- Cable looms cross the electrics bay of a mobile robot in mid-air. This piece gives them something to be tied to, anywhere along the way and at any angle round it.
- It spans two upright steel sheets, 3 mm thick, whose facing sides are 574 mm apart. Each sheet has a 5.5 mm hole on the piece's axis, reached from its far side.
- Overhead, a steel bar's underside lies 17 mm above that axis.
- Load: up to 20 N of cable, spread along it, with the jolts of door sills.
- It goes in after the sheets are welded and painted, and must come out again for rewiring. Its way in and out is lengthwise through a cable window in either sheet, 100 mm wide and 110 high, whose upper edge lies 12 mm below the axis. Push-on rubber edging round each window stands 1.5 mm proud of the sheet's facing side.
- Two per robot, 100 a year.

Ties have to grip at any place and angle, which asks for a plain round bar; a flat strip would offer edges to the cables. I saw it from 10 mm rod of 6061 and tap both ends.

At 574 it would be exactly as long as the gap and have no play: paint, or a sheet welded slightly inward, would keep it out. So I saw it 0.5 shorter than the gap measured between the painted sheets, which is 573.5 at the nominal size. It is held by one M5 screw through each sheet, and these draw the sheets against its ends. The threads are 11 deep. No welding is needed, so it comes out once the screws are gone and the rubber edging is pulled off the upper edges of both windows. With the edging on, only 571 is left between the sheets there, and the bar can't pass; so the edging also goes on after the bar is in.

Stiffness decides the diameter. With 20 N spread over 573.5 mm and the ends taken as free to tilt, a 10 mm aluminium bar sags by 1.5 mm. A 6 mm bar would sag by 11. The bar's top lies 5 above its axis, so 12 mm remain below the steel bar for ties and cables.

CAD program (FreeCAD, mm):

```python
"""Tie bar."""

import FreeCAD as App
import Part
from FreeCAD import Vector

STEEL_T = 3
BULKHEAD_X = 290
TIE_BAR_D = 10
TIE_BAR_THREAD = 11
TIE_BAR_PLAY = 0.5  # sawn this much shorter than the gap measured between the painted sheets
TIE_BAR_L = 2 * (BULKHEAD_X - STEEL_T) - TIE_BAR_PLAY
PITCH = {2.5: 0.45, 3: 0.5, 4: 0.7, 5: 0.8, 6: 1, 8: 1.25, 10: 1.5}
TAP_DRILL = {2.5: 2.05, 3: 2.5, 4: 3.3, 5: 4.2, 6: 5, 8: 6.8, 10: 8.5}
UP = Vector(0, 0, 1)
DOWN = Vector(0, 0, -1)


def tapped(m, top, depth, direction):
    """A blind thread down from top, drilled two pitches deeper."""
    thread = Part.makeCylinder(m / 2, depth, top, direction)
    drill = Part.makeCylinder(TAP_DRILL[m] / 2, depth + 2 * PITCH[m], top, direction)
    return thread.fuse(drill)


part = Part.makeCylinder(TIE_BAR_D / 2, TIE_BAR_L)
part = part.cut(tapped(5, Vector(0, 0, TIE_BAR_L), TIE_BAR_THREAD, DOWN))
part = part.cut(tapped(5, Vector(0, 0, 0), TIE_BAR_THREAD, UP))

result = part.removeSplitter()
Part.show(result)
```
